A servo lies inside a drone's right wing and is reached through an opening in the lower skin. Design the lid, which also has to hold the servo in place. Annual quantity: 200.

Measure from the inner end of the aileron's hinge line: inboard or outboard along it, forward square to it, and down.
- The opening runs from 42 inboard to 11 outboard and from 43 to 93 forward, with 3 mm corners. The wing's underside is curved, and the lid must lie flush with it.
- The servo's two lugs have their undersides 1 mm down. Their holes are 20 inboard, at 49 and 87 forward. Tapping screws of 2.2 mm pass through them into posts above.
- The servo's arm pivots 60 forward. It lies between 0.5 and 4 outboard, with the pushrod's eye beside it out to 8, and its eye is 16 mm from the pivot. It swings 20° each way and works below the skin.
- The lid is painted and comes off for service.

Two screws can do both jobs if the lid clamps the servo, so I put two posts on its inner face that reach up to the lugs. That combination of curved shell and posts suits sintered PA12 at this quantity.

The lid measures 52.4 × 49.4 mm and leaves a 0.3 mm gap all round for paint and easy removal. Its outside continues the wing's curve and its wall is 1.3 mm.

The posts are 7.2 mm across and end 1 mm below the hinge axis, right against the lugs. The screw heads sit in 4.8 mm wells whose floors are 3.2 mm down. Only 2.2 mm of nylon is squeezed under each head, and the heads stay out of the airflow.

A slot 9 mm wide and 22 mm long lets the arm through. The eye moves 16 × sin 20° = 5.5 mm each way, so the slot's 11 mm each way leaves room for the eye's own radius.

CAD program (build123d, mm):

```python
"""Right aileron cover."""

import math
from bisect import bisect
from dataclasses import dataclass
from functools import cache
from build123d import *

SHELL_WALL = 1.1  # fuselage, hatches and sills
WING_WALL = 0.8
BOND = 0.08
PLY = 3  # frames, ribs and spars
BLUNT = 0.3  # rounding of the trailing edges
BODY_ROWS = [(0, 0, 0), (60, 76, 52), (160, 113, 77), (300, 145, 90), (460, 156, 94), (620, 134, 87), (800, 105, 73), (960, 87, 59), (1120, 67, 47), (1270, 37, 31)]
BELLY_ROWS = [(0, 0.48), (400, 0.5), (700, 0.55), (1000, 0.75), (1270, 0.95)]  # depth of the belly over the crown
FLARE = 115  # size of the blend from body to wing
STRAKE, FILLET = 0.11, 0.2  # how tightly it curves at the leading and the trailing edge
ROOT_X = 240  # wing root seam
HORN_T = 4
LINK = 60
SERVO_LUGS = ((-20, -27), (-20, 11))
SERVO_BAY = (-45, 14, -96, -40)
HANG = (Align.CENTER, Align.CENTER, Align.MAX)


def sin(angle):
    return math.sin(math.radians(angle))


def cos(angle):
    return math.cos(math.radians(angle))


def tan(angle):
    return math.tan(math.radians(angle))


def faired(rows):
    """A smooth curve through (station, value) rows, straight beyond them."""
    xs, vs = zip(*rows)
    rates = [(b - a) / (q - p) for (p, a), (q, b) in zip(rows, rows[1:])]
    slopes = [(r * (c - b) + s * (b - a)) / (c - a) for r, s, a, b, c in zip(rates, rates[1:], xs, xs[1:], xs[2:])]
    slopes = [1.5 * rates[0] - slopes[0] / 2, *slopes, 1.5 * rates[-1] - slopes[-1] / 2]

    def value(x):
        k = bisect(xs, x) - 1
        if not 0 <= k < len(rates):
            k = max(k, 0)
            return vs[k] + slopes[k] * (x - xs[k])
        h = xs[k + 1] - xs[k]
        t = (x - xs[k]) / h
        return (1 - t) ** 2 * ((1 + 2 * t) * vs[k] + t * h * slopes[k]) + t * t * ((3 - 2 * t) * vs[k + 1] + (t - 1) * h * slopes[k + 1])

    return value


def aerofoil(y, front, rear, rise):
    """The NACA four-digit thickness law, rise x chord high."""
    chord, ahead, behind = rear - front, max(front - y, 0), max(y - rear, 0)
    s = min(max((y - front) / chord, 0), 1)
    high = rise * chord * (2.969 * s ** 0.5 - 1.26 * s - 3.516 * s ** 2 + 2.843 * s ** 3 - 1.036 * s ** 4)
    return high ** 2 + BLUNT * chord * s * (1 - s) - ((2.969 * rise) ** 2 * chord + BLUNT + STRAKE * ahead) * ahead - (BLUNT + FILLET * behind) * behind


@dataclass(frozen=True)
class Panel:
    """A straight-tapered flying surface in its own frame: x out from the root, y aft, z up from the chord plane."""
    front: float  # leading edge at the root
    rear: float  # trailing edge at the root
    front_sweep: float
    rear_sweep: float
    rise: float  # upper surface over the chord
    under: float  # lower surface over the upper
    span: float  # to the tip fitting
    flap_start: float
    flap_chord: float  # behind the hinge line
    flap_nose: float  # radius
    hinge_z: float
    play: float  # at each end of the control surface, enough for 70 K of warming
    wall: float
    bond: float

    def edges(self, x):
        return self.front + x * tan(self.front_sweep), self.rear + x * tan(self.rear_sweep)

    def __call__(self, x, y, side):
        return aerofoil(y, *self.edges(x), self.rise) * (1 if side > 0 else self.under ** 2)

    @property
    def hinge(self):
        return Location((self.flap_start, self.edges(self.flap_start)[1] - self.flap_chord / cos(self.rear_sweep), self.hinge_z), (0, 0, self.rear_sweep))

    @property
    def flap_length(self):
        return math.floor((self.span - self.flap_start - 1 - 8 * sin(self.rear_sweep)) / cos(self.rear_sweep))

    @property
    def flap_lean(self):
        return Rot(-math.degrees(math.atan2(self.hinge_z, self.flap_chord)), 0, 0)


WING = Panel(280, 677, 19.5, 7, 0.08, 0.5, 880, 410, 50, 6.5, 2.3, 1.2, WING_WALL, BOND)
crown = faired([(y, top ** 2) for y, _, top in BODY_ROWS])
slimness = faired([(y, top / half if half else BODY_ROWS[1][2] / BODY_ROWS[1][1]) for y, half, top in BODY_ROWS])
belly = faired(BELLY_ROWS)


def fuselage(x, y, side):
    """An elliptical body that flares into the wing roots."""
    body, wing = crown(y) - (slimness(y) * x) ** 2, WING(abs(x) - ROOT_X, y, 1)
    both = max(body, wing) + max(1 - abs(body - wing) / FLARE ** 2, 0) ** 3 * FLARE ** 2 / 6
    return both if side > 0 else both * (WING.under + (belly(y) - WING.under) * (1 - (x / ROOT_X) ** 2) ** 2) ** 2


def normal(form, x, y, side):
    here, step = form(x, y, side), 0.01
    way = ((here - form(x + step, y, side)) / step, (here - form(x, y + step, side)) / step, side * 2 * math.sqrt(max(here, 0)))
    return [k / math.hypot(*way) for k in way]


def height(form, x, y, side, depth=0.0):
    """Distance from the parting to the surface that lies depth under the outside."""
    u = v = 0.0
    for _ in range(8 if depth else 0):
        nx, ny, _ = normal(form, x + u, y + v, side)
        u, v = depth * nx, depth * ny
    square = form(x + u, y + v, side)
    return math.sqrt(square) - math.sqrt(max(depth ** 2 - u * u - v * v, 0)) if square > 0 else -1.0


def last(holds, start, end):
    """How far from start toward end a condition holds."""
    if holds(end):
        return end
    for _ in range(26):
        middle = (start + end) / 2
        start, end = (middle, end) if holds(middle) else (start, middle)
    return start


def spread(start, end, count):
    return [start + (end - start) * (1 - cos(180 * k / count)) / 2 for k in range(count + 1)]


def spline(points):
    return Edge.make_spline([Vector(*p) for p in points], parameters=list(range(len(points))))


def closed(first, second):
    """Two curves that run the same way, joined at both ends."""
    return Wire([first, Edge.make_line(first @ 1, second @ 1), second, Edge.make_line(second @ 0, first @ 0)])


def upright(x, y, angle):
    """A plane that stands on the parting through x, y and runs at that angle from x."""
    return Plane((x, y, 0), x_dir=(cos(angle), sin(angle), 0), z_dir=(sin(angle), -cos(angle), 0))


def rib_plane(x):
    return upright(x, 0, 90)


def under_skin(form):
    return SHELL_WALL + BOND if form is fuselage else form.wall + form.bond


def room(form, plane, s, side, depth, thick):
    """Free height at s along a plate that stands on the plane."""
    (ox, oy, _), (dx, dy, _) = plane.origin, plane.x_dir
    return min(height(form, ox + s * dx + t * dy, oy + s * dy - t * dx, side, depth) for t in {-thick / 2, thick / 2})


def profile(form, plane, start, end, depth=None, thick=PLY, land=2, count=24):
    """The outline, in the plane's own coordinates, of a plate that fills the room from start to end and stops where only land is left."""
    depth = under_skin(form) if depth is None else depth
    ends = [last(lambda s: room(form, plane, s, -1, depth, thick) > land, (start + end) / 2, far) for far in (start, end)]
    return closed(*(spline([(s, side * room(form, plane, s, side, depth, thick), 0) for s in spread(*ends, count)]) for side in (1, -1)))


def core(form, planes, start, end, depth=None, land=1):
    """The solid that fills the room between some planes."""
    return Solid.make_loft([plane.location * profile(form, plane, start, end, depth, 0, land) for plane in planes])


def servo_opening(grow=0.0):
    x0, x1, y0, y1 = SERVO_BAY
    with BuildSketch() as opening:
        with Locations(((x0 + x1) / 2, (y0 + y1) / 2)):
            RectangleRounded(x1 - x0 - 6 + 2 * grow, y1 - y0 - 6 + 2 * grow, 3 + grow)
    return opening.sketch


def bay_room(panel, depth):
    """The panel's body round a servo, seen from the hinge line."""
    front, rear = panel.edges(panel.flap_start)
    return panel.hinge.inverse() * core(panel, [rib_plane(panel.flap_start + x) for x in (-40, 10, 60)], front - 40, rear + 30, depth, 0.8)


COVER_SEAT = -3.2


@cache
def servo_cover(panel):
    """Lies flush in the lower skin; its two screws also clamp the servo's lugs."""
    with BuildPart() as hollow:
        add(bay_room(panel, 1.3))
        with Locations(*[(x, y - LINK, -1) for x, y in SERVO_LUGS]):
            Cylinder(3.6, 30, align=HANG, mode=Mode.SUBTRACT)
    with BuildPart() as cover:
        extrude(Pos(0, 0, -1) * servo_opening(-0.3), amount=-25)
        add(bay_room(panel, 0), mode=Mode.INTERSECT)
        add(hollow.part, mode=Mode.SUBTRACT)
        with Locations(*[(x, y - LINK, COVER_SEAT) for x, y in SERVO_LUGS]):
            Cylinder(2.4, 20, align=HANG, mode=Mode.SUBTRACT)
            Hole(1.2)
        with BuildSketch():
            with Locations((HORN_T + 0.3, -LINK)):
                RectangleRounded(9, 22, 2)  # the servo's arm swings here
        extrude(amount=-25, mode=Mode.SUBTRACT)
    return cover.part


part = servo_cover(WING)

with BuildPart() as other:
    mirror(part, about=Plane.YZ)

result = other.part
```
